Here is the job: one blade of a two-bladed propeller that turns anticlockwise, seen from above, on a 140 g quadcopter. Two such blades must lift 0.34 N at about 5,750 rpm and 0.54 N at 7,200 rpm, for as little power as possible.

The blade swings on a post, 2.8 mm across, 5.8 mm from the rotor's axis, in a 1.9 mm gap between hub and cover plate. Both have round ends of 3.6 mm radius about the post, and widen between them to 5.5 mm radius about the rotor's axis. It must swing freely by 100° either way, so that it gives when it strikes something, and the spin must throw it straight again.

Stay within 72 mm of the rotor's axis, because the next rotor is 148 mm away. Measured from the hub's upper face, the motor housing lies 6.7 mm below and the craft's roof 5.1 mm below. Beginners will hit walls and furniture. 400,000 a year, and spares on top.

Power falls as the disc grows, so the blade uses most of its room: its tip runs at 67 mm, which leaves 14 mm to the next rotor.

Polypropylene bends in a strike where a stiffer plastic would crack, and it is light. The blade has about 0.6 cm³, or 0.55 g, centred 32 mm out. At 7,200 rpm it pulls with 0.00055 × 754² × 0.032 = 10 N. The eye has 6 mm² beside its hole, so the stress is under 2 MPa.

The eye is 1.75 mm thick with a 3 mm hole, which leaves 0.15 mm of play in the gap and 0.2 mm on the post.

The inner part moves slowly and so gets more pitch: about 25° at 19 mm from the axis, falling to 12° near the tip. The chord narrows from 15 to 7 mm. The section is cambered, with a round nose and a tail 0.35 to 0.45 mm thick. The lowest edge is 2.7 mm below the hub's face, clear of housing and roof.

CAD program (CadQuery, mm):

```python
"""Blade CCW."""

import cadquery as cq

SIDES = (1, -1)
HUB_Z = (62.5, 63.7)
HUB_GAP = 1.9
PIN_X = 5.8
PIN_D = 2.8
EYE_R = 3.2
BLADE_Z, EYE_THICK = HUB_Z[1] + HUB_GAP / 2, 1.75
BLADE_STATIONS = [(0, 0), (0.3, 1), (0.6, 0.85), (0.92, 0.25), (1, 0)]  # share of the chord and of the camber
BLADE_ROOT = [(11, 2.6, BLADE_Z, -3.4, BLADE_Z, (EYE_THICK,) * 5, 0), (14, 3.2, 65.8, -5.6, 63.5, (1, 1.55, 1.4, 1.1, 0.8), 0.2),
              (16.6, 3.8, 67, -8.5, 61.9, (0.6, 1.25, 1.05, 0.8, 0.45), 0.55)]
BLADE_KNEE = [BLADE_ROOT[-1], (19, 4.1, 67.5, -9.7, 61.2, (0.6, 1.2, 1, 0.8, 0.45), 0.7), (22, 4.2, 67.3, -9.6, 61.2, (0.6, 1.15, 1, 0.8, 0.45), 0.7)]
BLADE_SPAN = [BLADE_KNEE[-1], (42, 4.7, 66, -7.1, 62.1, (0.55, 1, 0.9, 0.7, 0.4), 0.55), (65.8, 3.3, 64.6, -3.9, 63.1, (0.5, 0.85, 0.8, 0.6, 0.35), 0.3)]
BLADE_TIP = [BLADE_SPAN[-1], (67, 2.3, 64.4, -3.3, 63.2, (0.5, 0.75, 0.7, 0.55, 0.35), 0.2)]


def camber_line(r, nose_y, nose_z, tail_y, tail_z, thick, camber):
    """The blade's middle at each station of its chord."""
    nose, tail = cq.Vector(r, nose_y - thick[0] / 2 * bool(camber), nose_z), cq.Vector(r, tail_y, tail_z)
    return [nose + (tail - nose) * share + cq.Vector(0, 0, camber * rise) for share, rise in BLADE_STATIONS]


def blade_section(*row):
    """A cambered aerofoil with a round nose and a thin tail; at the eye it is a plain strip."""
    (r, nose_y, nose_z, *_, thick, camber), middle = row, camber_line(*row)
    upper, lower = ([p + cq.Vector(0, 0, s * t / 2) for p, t in zip(middle, thick)] for s in SIDES)
    back, belly = (cq.Edge.makeSpline(points, parameters=[share for share, _ in BLADE_STATIONS]) for points in (upper, lower))
    if camber:
        nose = cq.Edge.makeThreePointArc(lower[0], cq.Vector(r, nose_y, nose_z), upper[0])
    else:
        nose = cq.Edge.makeLine(lower[0], upper[0])
    return cq.Wire.assembleEdges([back, cq.Edge.makeLine(upper[-1], lower[-1]), belly, nose])


def make_blade_ccw():
    """Drawn about the rotor's axis, along +x; z counts from the floor on which the craft stands, so the hub's upper face is at 63.7."""
    r, nose_y, _, tail_y, *_ = BLADE_ROOT[0]
    blade = (
        cq.Workplane("XY", origin=(0, 0, BLADE_Z))
        .polyline([(PIN_X, 0.3 - EYE_R), (r, tail_y), (r, nose_y), (PIN_X, nose_y)])
        .close()
        .extrude(EYE_THICK / 2, both=True)
        .moveTo(PIN_X, 0)
        .circle(EYE_R)
        .extrude(EYE_THICK / 2, both=True)
        .moveTo(PIN_X, 0)
        .circle(PIN_D / 2 + 0.1)
        .extrude(EYE_THICK, both=True, combine="cut")
    )
    for rows in (BLADE_ROOT, BLADE_KNEE, BLADE_SPAN, BLADE_TIP):
        blade = blade.union(cq.Workplane(obj=cq.Solid.makeLoft([blade_section(*row) for row in rows])))
    return blade


result = make_blade_ccw()
```
